Two a toy, 200,000 a year: a grip ring for the one-way front wheel in each foot of a walking robot. While one foot slides ahead, this ring must hold the other on a smooth floor. It carries about 0.9 N, a quarter of a 360 g toy.

The wheel's seat is 11.16 mm in diameter beside a flange and tapers to 11.0 mm at its open end, 8.2 mm further on. There a ratchet of 10 mm diameter begins, with a pawl working on it, which the ring must not touch. The ring goes on over that ratchet by hand. The finished wheel should roll at 14 to 15 mm diameter. No cement, please, and it must not creep round on its seat.

Grip on a smooth floor calls for a soft rubbery surface, and fitting without cement calls for stretch. TPE gives both, and it moulds on the same machines as the hard plastics.

The ring is 14 mm outside and 8 mm wide, which leaves 0.2 mm before the ratchet. Its bore tapers from 10.4 to 10.23 mm, the draft for the mould's core, and this taper follows the seat's. All along, the bore is about 0.77 mm smaller than the wheel, a stretch of 7%, and that tension keeps the ring from creeping.

Even the small end passes the 10 mm ratchet unstretched, so the ring slides on with its wide end first and is stretched only over the seat. Once fitted, its outside grows to somewhat over 14 mm, still within the range.

The wall is about 1.8 mm. The outer edges have 0.3 mm chamfers. The mould parts in the middle of the width.

The part in CadQuery (millimetres):

```python
"""Tread. The origin is in the middle of its width; the bore's wide end, which goes to the wheel's flange, is at -Z."""

import math
import cadquery as cq

RIB_DRAFT = 0.6
WHEEL_D = 14
TREAD_W = 8
TREAD_T = 1.5
TREAD_STRETCH = 0.6  # the bore's wide end is so much smaller than the seat's small end


def slope(angle):
    return math.tan(math.radians(angle))


bore_r = WHEEL_D / 2 - TREAD_T - TREAD_STRETCH / 2
bore = cq.Solid.makeCone(
    bore_r, bore_r - TREAD_W * slope(RIB_DRAFT), TREAD_W, pnt=cq.Vector(0, 0, -TREAD_W / 2)
)

result = (
    cq.Workplane("XY")
    .cylinder(TREAD_W, WHEEL_D / 2)
    .edges("%CIRCLE")
    .chamfer(0.3)
    .cut(cq.Workplane(obj=bore))  # stretched over its wheel
)
```
